This propeller turns clockwise, seen from above, on a toy quadcopter; we need 200,000 a year. z counts up from the body's seam along the rotor's axis.

The shaft's stem is 1.96 mm across and ends at z 15.6, with a 1.25 mm hole across it at z 13.8 for a 1.2 x 5 mm tapping screw. The gear's hub below ends at z 7. The next rotor's axis is 175 mm away. The guard's inner edge comes within 79.8 mm of the axis, its top at z 2, and the body rises to z 10 under the inner part of the sweep, 73 mm from the axis; 20 mm from the axis its top is at z 5.6.

It must lift 0.30 N in hover for about 4 mN m, and 0.48 N at 5,200 rpm. Blades hit walls and sometimes fingers, so no sharp edges or corners. Users change it with a small screwdriver.

A blade that hits walls should bend and spring back, so it is moulded in polypropylene.

Large and slow saves power. The radius is 72.5 mm, which leaves 7 mm to the guard and about 30 mm to the next rotor. The pitch is 83 mm at 50 mm out, 72 mm at the tip and flattened toward the hub: from edge to edge, the blade stands at 24 degrees at 20 mm out and 9 degrees at the tip. The outline tapers from about 22 mm near the root to under 13 mm at the tip. I expect hover at 4,100 rpm; to be tested.

The blade thins from 1.5 mm at the middle to 0.9 mm at the tip. For fingers, its edges stay 0.75 mm thick and the tip corners have a 3.5 mm radius. Cut square, the edges would leave sharp arrises all round the blade, which the brief forbids, so they are rounded by 0.3 mm, above and below. At the tip its underside is at z 15, about 5 mm above the body. The gap is least near the root, where the trailing edge dips to z 8.8 at 20 mm out, 3.2 mm above the body.

The hub is about 5.6 mm across and starts at z 7.2, just clear of the gear. One screw in a 1 mm cross pilot passes through the shaft and carries lift and torque.

The model, in CadQuery:

```python
"""Propeller A."""

import math
import cadquery as cq

DRAFT = 0.7
HUB_BORE = 2
SHAFT_TOP = 15.6
CROSS_Z = SHAFT_TOP - 1.8
CROSS_PILOT_D = 1
PROP_R, PROP_TOP, PROP_HUB_D, PROP_HUB_Z, PROP_EYE_D = 72.5, 17, 5.6, 7.2, 2.1
BLADE = [(14, -8.2), (PROP_R, -8.3), (PROP_R, 4.4), (14, 13.8), (6, 6.6)]  # from the leading edge round the tip to the hub
BLADE_CORNERS = (20, 3.5, 3.5, 5, 2)
BLADE_PITCH, BLADE_CAMBER, BLADE_EDGE, BLADE_ROUND = 105, 0.012, 0.75, 0.3  # meant to hover at 4,100 rpm, and to lift 1.6 times the weight at 5,200
BLADE_THICK = [(0, 1.5), (20, 1.15), (PROP_R, 0.9)]


def along(rows, x, blend=10):
    """The value at x on a line through the rows, whose corners are blended."""
    slopes = [(b[1] - a[1]) / (b[0] - a[0]) for a, b in zip(rows, rows[1:])]
    ramp = lambda t: max(t, 0) + max(blend - abs(t), 0) ** 3 / (6 * blend**2)
    return rows[0][1] + slopes[0] * (x - rows[0][0]) + sum((b - a) * ramp(x - row[0]) for a, b, row in zip(slopes, slopes[1:], rows[1:]))


def ease(x, start, end):
    t = min(max((x - start) / (end - start), 0), 1)
    return t * t * (3 - 2 * t)


def boss(d, tip, root, draft=DRAFT):
    """A round boss or core pin, d across at the height tip, and drafted toward the height root."""
    height = abs(root - tip)
    return cq.Solid.makeCone(
        d / 2,
        d / 2 + height * math.tan(math.radians(draft)),
        height,
        cq.Vector(0, 0, tip),
        cq.Vector(0, 0, math.copysign(1, root - tip)),
    )


def blade_height(x, y):
    """The top of a propeller that turns clockwise: flat over the hub, twisted and cambered beyond it."""
    share = ease(abs(x), 2, 15)
    slope = math.copysign(BLADE_PITCH / (2 * math.pi) / math.hypot(x, 38), x)
    return PROP_TOP - share * (slope * y + BLADE_CAMBER * y * y)


BLADE_STATIONS = [4 * k for k in range(-19, 20)]


def blade_section(x):
    share = ease(abs(x), 2, 15)
    trailing = along([BLADE[3], BLADE[2]], abs(x))
    middle = math.copysign(1, x) * share * (trailing + BLADE[1][1]) / 2
    half = (1 - share) * 8.5 + share * (trailing - BLADE[1][1]) / 2
    thick = along(BLADE_THICK, abs(x))
    across = [middle + way * (half + 1) for way in (-1, 0, 1)]
    top = [cq.Vector(x, y, blade_height(x, y)) for y in across]
    under = [cq.Vector(x, y, blade_height(x, y) - thick + (thick - BLADE_EDGE) * ((y - middle) / half) ** 2) for y in across]
    return cq.Wire.assembleEdges([
        cq.Edge.makeSpline(top, parameters=[0, 1, 2]),
        cq.Edge.makeLine(top[2], under[2]),
        cq.Edge.makeSpline(under[::-1], parameters=[0, 1, 2]),
        cq.Edge.makeLine(under[0], top[0]),
    ])


def blade_plan():
    plan = cq.Sketch().polygon([*BLADE, *[(-x, -y) for x, y in BLADE], BLADE[0]])
    for (x, y), radius in zip(BLADE, BLADE_CORNERS):
        for way in (1, -1):
            corner = cq.selectors.NearestToPointSelector((way * x, way * y, 0))
            plan = plan.reset().vertices(corner).fillet(radius)
    return plan.reset()


def make_propeller_a():
    outline = cq.Workplane("XY").placeSketch(blade_plan()).extrude(30)
    bore = cq.Workplane("XY", origin=(0, 0, PROP_HUB_Z)).circle(HUB_BORE / 2).extrude(SHAFT_TOP - PROP_HUB_Z)
    cross_pilot = cq.Workplane("XZ", origin=(0, 0, CROSS_Z)).circle(CROSS_PILOT_D / 2).extrude(PROP_HUB_D, both=True)
    return (
        cq.Workplane(obj=cq.Solid.makeLoft([blade_section(x) for x in BLADE_STATIONS]))
        .intersect(outline)
        # for fingers, the blade's edge is rounded above and below, all round; the upright seams in it are smooth already
        .edges("not |Z")
        .fillet(BLADE_ROUND)
        .union(boss(PROP_HUB_D - 0.1, PROP_HUB_Z, PROP_TOP - 0.7))
        .cut(bore)
        .cut(boss(PROP_EYE_D, SHAFT_TOP, PROP_TOP + 1))
        .cut(boss(HUB_BORE, PROP_HUB_Z + 0.4, PROP_HUB_Z, 35))
        .cut(cross_pilot)
    )


result = make_propeller_a()
```
